A drone's satellite and compass unit stands on a thin mast. Design the piece between the two; 100 a year. The datum is the point where the mast's slanted end crosses its axis.

- Mast: a tube of 10 mm outside and 8 mm bore. Its end is cut at 25° and is highest on the craft's right.
- Unit: 48 g and 67 mm wide. Its flat underside, 28 mm across, must lie 20 mm above the datum.
- A peg under the unit, 3 mm thick and 2 mm long, stands 9 mm ahead of the axis.
- The unit's 2.6 mm lead comes down outside, on the left, and must run on inside the mast.
- The compass must face the same way on every craft, with no adjusting, and no magnetic material may be near it.
- Rain, sun and vibration; jolts of 5 g.

Heading is what matters here, and the mast's slanted end already fixes one. The adapter's socket ends in a seat with the same 25° slant, so the tube, if held in line, goes fully home in one position only. At the top, a hole 3.6 mm wide and 2.5 mm deep, 9 mm ahead of the axis, takes the unit's peg.

Slant and peg alone don't fix the heading. The unit can swing about its one round peg, and nothing centres it on the disc: 1 mm off to the side turns the compass by 6°. The 0.3 mm of play round the tube also lets the adapter lean by 3.5° and turn by 7.5° with its seat still closed. So every mast is glued in a jig. Three half-round cradles in one block hold the tube, the adapter's disc and the unit's 67 mm rim on one axis, with the tube pressed home, while glue and pad set. The craft's left lies uppermost, where the cradles are open and leave the lead free. The peg's own play of 0.3 mm then leaves about 2° either way.

The loads are tiny: 48 g at 5 g is 2.4 N. A sleeve of 14 mm outside, with a 10.6 mm bore for glue, grips about 10 mm of tube. A disc of 30 mm carries the whole 28 mm flat and gives room for an adhesive pad.

The lead enters by a slot of 9 x 4.5 mm on the left, just above the low side of the tube's end, and drops into the mast through an 8 mm channel. Left open round the lead, the slot would let rain run down the lead into the mast. Once the lead is in, the slot is therefore filled with neutral-cure silicone.

Printed ASA is non-magnetic, stands sun, and makes the slanted seat at no extra cost. It is built disc down, so the sleeve rises without support.

The model, in FreeCAD:

```python
"""Mast adapter. The brief's datum lies at z = 593; ahead is -y, and the craft's left is +x."""

import math
import FreeCAD as App
import Part
from FreeCAD import Vector

EDGE = 0.4  # lead-ins
PRINT_PLAY = 0.3  # on each side of what slips into a printed piece
MAST_D = 10
MAST_BORE = 8
MAST_Z = (385, 593)
MAST_MITRE = -25
PUCK_PEG = (3, 2, 9)  # diameter, length, and how far ahead of the axis
ADAPTER_Z, ADAPTER_SLEEVE, ADAPTER_DISC = 583, (14, 22), (30, 8)
PUCK_Z = ADAPTER_Z + ADAPTER_SLEEVE[1] + ADAPTER_DISC[1]


def turned(*points):
    """A solid of revolution about z from (radius, z) points."""
    corners = [Vector(r, 0, z) for r, z in points]
    profile = Part.Face(Part.makePolygon(corners + corners[:1]))
    return profile.revolve(Vector(0, 0, 0), Vector(0, 0, 1), 360)


MAST_END = App.Placement(Vector(0, 0, MAST_Z[1]), App.Rotation(Vector(0, 1, 0), -MAST_MITRE))  # the slant clocks the adapter, which a jig holds in line with the tube while the glue sets

sleeve, disc, bore, neck = ADAPTER_SLEEVE, ADAPTER_DISC, MAST_D / 2 + PRINT_PLAY, ADAPTER_Z + ADAPTER_SLEEVE[1]
below = Part.makeBox(40, 40, 40, Vector(-20, -20, -40)).transformed(MAST_END.toMatrix())
seat = Part.makeCylinder(bore, sleeve[1], Vector(0, 0, ADAPTER_Z)).common(below)

adapter = turned((bore + EDGE, ADAPTER_Z), (sleeve[0] / 2, ADAPTER_Z), (sleeve[0] / 2, neck), (disc[0] / 2 - 2, neck), (disc[0] / 2, neck + 2), (disc[0] / 2, PUCK_Z),
                 (0, PUCK_Z), (0, neck), (MAST_BORE / 2, neck), (MAST_BORE / 2, ADAPTER_Z + EDGE), (bore, ADAPTER_Z + EDGE))
adapter = adapter.cut(seat)

# the puck's lead enters here, before its plug is soldered on; silicone then fills the slot
slot_z, slot_r = MAST_Z[1] + 7, 4.5 / 2
low, high = slot_z - 9 / 2 + slot_r, slot_z + 9 / 2 - slot_r
slot = Part.Wire([
    Part.LineSegment(Vector(0, slot_r, low), Vector(0, slot_r, high)).toShape(),
    Part.Arc(Vector(0, slot_r, high), Vector(0, 0, high + slot_r), Vector(0, -slot_r, high)).toShape(),
    Part.LineSegment(Vector(0, -slot_r, high), Vector(0, -slot_r, low)).toShape(),
    Part.Arc(Vector(0, -slot_r, low), Vector(0, 0, low - slot_r), Vector(0, slot_r, low)).toShape(),
])
adapter = adapter.cut(Part.Face(slot).extrude(Vector(sleeve[0], 0, 0)))

peg_depth = PUCK_PEG[1] + 0.5
adapter = adapter.cut(Part.makeCylinder(PUCK_PEG[0] / 2 + PRINT_PLAY, peg_depth, Vector(0, -PUCK_PEG[2], PUCK_Z - peg_depth)))

result = adapter.removeSplitter()
Part.show(result)
```
